Please design the front end part of an 80 mm servo motor. It bolts the motor to the machine and carries the front bearing. Datum: mounting face, z rearward, y up.

- Machine: 80 mm square; pilot Ø70 h7, 3 high; four M6 on a 90 mm circle at 45°.
- Bearing 20 x 42 x 12, front face at z = 5; its outer ring is held both ways.
- Shaft seal, Ø32 x 5, from z = -2.5.
- A shaft circlip, 27 across its ears, lies just ahead of the bearing and is fitted from the front.
- Housing: end face at z = 9, bore Ø74, sealed by a 1.5 mm O-ring. Its M4 threads are at (-21, 36), (-36, -21), (21, -36), (36, 21).
- Windings: keep in front of z = 22 inside radius 26.

Loads: 558 N radial at the bearing, 167.5 N axial inward or 248 N outward (with preload), 7.17 N m. Splashes and dust outside. 20,000 a year.

Most of this part is pockets, bosses and notches around a few accurate diameters, so at 20,000 a year I die-cast it in A380 and turn only the fits, with 0.5 mm of stock.

The bearing drops in from the rear against a shoulder, and a circlip groove behind it takes inward thrust. A Ø38 relief confines the shoulder to the outer ring. The Ø29.6 opening lets the shaft's circlip through and then stops the seal.

A spigot of Ø73.96, 4.5 long, centres the housing. Its groove leaves 1.2 mm for the 1.5 mm cord, a 20% squeeze. The M4 heads sit in notches 4.5 deep, so a 4 mm head stays 0.5 below the mounting face.

The corners would be 9 mm solid. Four tapered pockets behind each leave 3 mm of metal at the face, which avoids thick, porous lumps.

The part in FreeCAD (millimetres):

```python
"""Front flange."""

import math
import FreeCAD as App
import Part
from FreeCAD import Vector

FRAME = 80
FRAME_R = 8
FLANGE_T = 9
BOLT_CIRCLE, BOLT_HOLE = 90, 6.5  # servo flange of the 80 mm frame
PILOT_D, PILOT_H = 69.99, 3  # Ø70 h7
RECESS_D, RECESS_FLOOR, BOSS_D = 62.5, 1, 43
TIE_SCREWS = [(-21, 36), (-36, -21), (21, -36), (36, 21)]
NOTCH_W, NOTCH_DEPTH = 8, 4.5
SEAL_D, SEAL_W, SEAL_AT = 32, 5, -2.5
LIP_D, RELIEF_D, FLANGE_WEB = 29.6, 38, 4.5
FRONT_BEARING, FRONT_BEARING_AT = (20, 42, 12), 5  # 6004, located both ways
FRONT_HUB_D = 50
FRONT_HUB_END = 21
BORE_CLIP = (44.5, 1.75)
SPIGOT_L, SPIGOT_BORE, SPIGOT_PLAY = 4.5, 68, 0.04
GROOVE_AT = 1.2
GROOVE_W = 2
GROOVE_DEPTH = 1.2
CORINGS, CORING_D, CORING_DEPTH = [(39.7, 38), (39.7, 52), (40.2, 58), (40.2, 64)], 3.4, 6.5  # radius and angle of the pockets behind each corner
STOCK, CAST_DRAFT, LEAD_IN = 0.5, 2, 0.5
FRONT_BORE = 74
DRAFT = 1
tan = lambda degrees: math.tan(math.radians(degrees))
polar = lambda r, degrees: (r * math.cos(math.radians(degrees)), r * math.sin(math.radians(degrees)))
BOLTS = [polar(BOLT_CIRCLE / 2, 45 + 90 * k) for k in range(4)]


def turned(points):
    """A closed outline of radius and z, revolved about the z axis."""
    corners = [Vector(r, 0, z) for r, z in points]
    face = Part.Face(Part.makePolygon(corners + corners[:1]))
    return face.revolve(Vector(0, 0, 0), Vector(0, 0, 1), 360)


def frame_outline(inset, z):
    """The rounded square of the frame, drawn in by inset."""
    centre, r = FRAME / 2 - FRAME_R, FRAME_R - inset
    corners = []
    for k in range(4):
        x, y = polar(math.hypot(centre, centre), 45 + 90 * k)
        corners.append([Vector(x, y, z) + Vector(*polar(r, 90 * k + turn), 0) for turn in (0, 45, 90)])
    edges = []
    for k in range(4):
        edges.append(Part.Arc(*corners[k]).toShape())
        edges.append(Part.LineSegment(corners[k][2], corners[(k + 1) % 4][0]).toShape())
    return Part.Wire(edges)


def notch_outline(x, y, r, z):
    """A slot from a tie screw out through the nearest side."""
    out = Vector(math.copysign(1, x), 0, 0) if abs(x) > abs(y) else Vector(0, math.copysign(1, y), 0)
    side = Vector(-out.y, out.x, 0) * r
    p = Vector(x, y, z)
    q = p + out * NOTCH_W
    return Part.Wire([
        Part.LineSegment(p - side, q - side).toShape(),
        Part.Arc(q - side, q + out * r, q + side).toShape(),
        Part.LineSegment(q + side, p + side).toShape(),
        Part.Arc(p + side, p - out * r, p - side).toShape(),
    ])


def spigot(bore, face, way):
    """The turned outline from a joint face along its spigot, with the O-ring's groove."""
    r, root = (bore - SPIGOT_PLAY) / 2, bore / 2 - GROOVE_DEPTH
    along = [(r, 0), (r, GROOVE_AT), (root, GROOVE_AT), (root, GROOVE_AT + GROOVE_W), (r, GROOVE_AT + GROOVE_W), (r, SPIGOT_L - LEAD_IN), (r - LEAD_IN, SPIGOT_L)]
    return [(x, face + way * z) for x, z in along]


def flange_casting():
    top, back, end, slope = -PILOT_H - STOCK, FLANGE_T + STOCK, FLANGE_T + SPIGOT_L + STOCK, tan(CAST_DRAFT)
    seat, lip = FRONT_BEARING[1] / 2 - STOCK, LIP_D / 2 - STOCK

    plate = Part.makeLoft([frame_outline(0, back), frame_outline((back + STOCK) * tan(DRAFT), -STOCK)], True, True)
    plate = plate.cut(Part.makeCylinder(PILOT_D / 2, 40, Vector(0, 0, -20)))

    hub = turned([(PILOT_D / 2 + STOCK, top), (PILOT_D / 2 + STOCK + 0.2, 0), (FRONT_BORE / 2 + STOCK + 0.3, FLANGE_T), (FRONT_BORE / 2 + STOCK, end),
                  (SPIGOT_BORE / 2 + 0.5, end), (SPIGOT_BORE / 2, FLANGE_WEB), (FRONT_HUB_D / 2 + 0.7, FLANGE_WEB), (FRONT_HUB_D / 2, FRONT_HUB_END + STOCK),
                  (seat, FRONT_HUB_END + STOCK), (seat - 18 * slope, FRONT_BEARING_AT + STOCK), (lip, FRONT_BEARING_AT + STOCK), (lip - 0.2, SEAL_AT + SEAL_W - STOCK),
                  (SEAL_D / 2 - STOCK - 0.3, SEAL_AT + SEAL_W - STOCK), (SEAL_D / 2 - STOCK, top), (BOSS_D / 2, top), (BOSS_D / 2 + 0.4, RECESS_FLOOR),
                  (RECESS_D / 2 - 0.4, RECESS_FLOOR), (RECESS_D / 2, top)])
    floor_edges = [e for e in hub.Edges if isinstance(e.Curve, Part.Circle)
                   and min(abs(e.CenterOfMass.z - z) for z in (RECESS_FLOOR, FLANGE_WEB)) < 1e-4]
    hub = hub.makeFillet(1, floor_edges)
    casting = plate.fuse(hub).removeSplitter()

    cores = []
    for r, angle in CORINGS:
        for k in range(4):
            x, y = polar(r, angle + 90 * k)
            cores.append(Part.makeCone(CORING_D / 2 - 0.4, CORING_D / 2, CORING_DEPTH, Vector(x, y, back - CORING_DEPTH)))
    notch_r, notch_h = (NOTCH_W - 0.4) / 2, NOTCH_DEPTH + 2 * STOCK
    for x, y in TIE_SCREWS:
        cores.append(Part.makeLoft([notch_outline(x, y, notch_r, NOTCH_DEPTH),
                                    notch_outline(x, y, notch_r + notch_h * tan(3), NOTCH_DEPTH - notch_h)], True, True))
    for x, y in BOLTS:
        cores.append(Part.makeCone(BOLT_HOLE / 2 - 0.3, BOLT_HOLE / 2 - 0.85, back + STOCK, Vector(x, y, -STOCK)))
    for core in cores:
        casting = casting.cut(core)
    return casting


def flange_bore():
    """Turned from the rear: the bearing's seat with its circlip groove, the relief and the lip."""
    r, clip = FRONT_BEARING[1] / 2, FRONT_BEARING_AT + FRONT_BEARING[2]
    return [(r + LEAD_IN, FRONT_HUB_END), (r, FRONT_HUB_END - LEAD_IN), (r, clip + BORE_CLIP[1] + 0.1), (BORE_CLIP[0] / 2, clip + BORE_CLIP[1] + 0.1), (BORE_CLIP[0] / 2, clip), (r, clip),
            (r, FRONT_BEARING_AT), (RELIEF_D / 2, FRONT_BEARING_AT), (RELIEF_D / 2, FRONT_BEARING_AT - 1), (LIP_D / 2, FRONT_BEARING_AT - 1), (LIP_D / 2, SEAL_AT + SEAL_W)]


far = FRAME
flange = flange_casting()
flange = flange.cut(turned([(far, 0), (PILOT_D / 2, 0), (PILOT_D / 2, LEAD_IN - PILOT_H), (PILOT_D / 2 - LEAD_IN, -PILOT_H), (0, -PILOT_H), (0, -10), (far, -10)]))
flange = flange.cut(turned([(far, FLANGE_T), *spigot(FRONT_BORE, FLANGE_T, 1), (SPIGOT_BORE / 2 - 1, FLANGE_T + SPIGOT_L), (SPIGOT_BORE / 2 - 1, 30), (far, 30)]))
flange = flange.cut(turned([(0, 30), (FRONT_HUB_D / 2 + 1, 30), (FRONT_HUB_D / 2 + 1, FRONT_HUB_END), *flange_bore(), (SEAL_D / 2, SEAL_AT + SEAL_W), (SEAL_D / 2, LEAD_IN - PILOT_H),
                            (SEAL_D / 2 + LEAD_IN, -PILOT_H), (0, -PILOT_H)]))
for x, y in BOLTS:
    flange = flange.cut(Part.makeCylinder(BOLT_HOLE / 2, 2 * FLANGE_T, Vector(x, y, -FLANGE_T / 2)))
for x, y in TIE_SCREWS:
    flange = flange.cut(Part.makeCylinder(4.5 / 2, 2 * FLANGE_T, Vector(x, y, -FLANGE_T / 2)))

result = flange.removeSplitter()
Part.show(result)
```
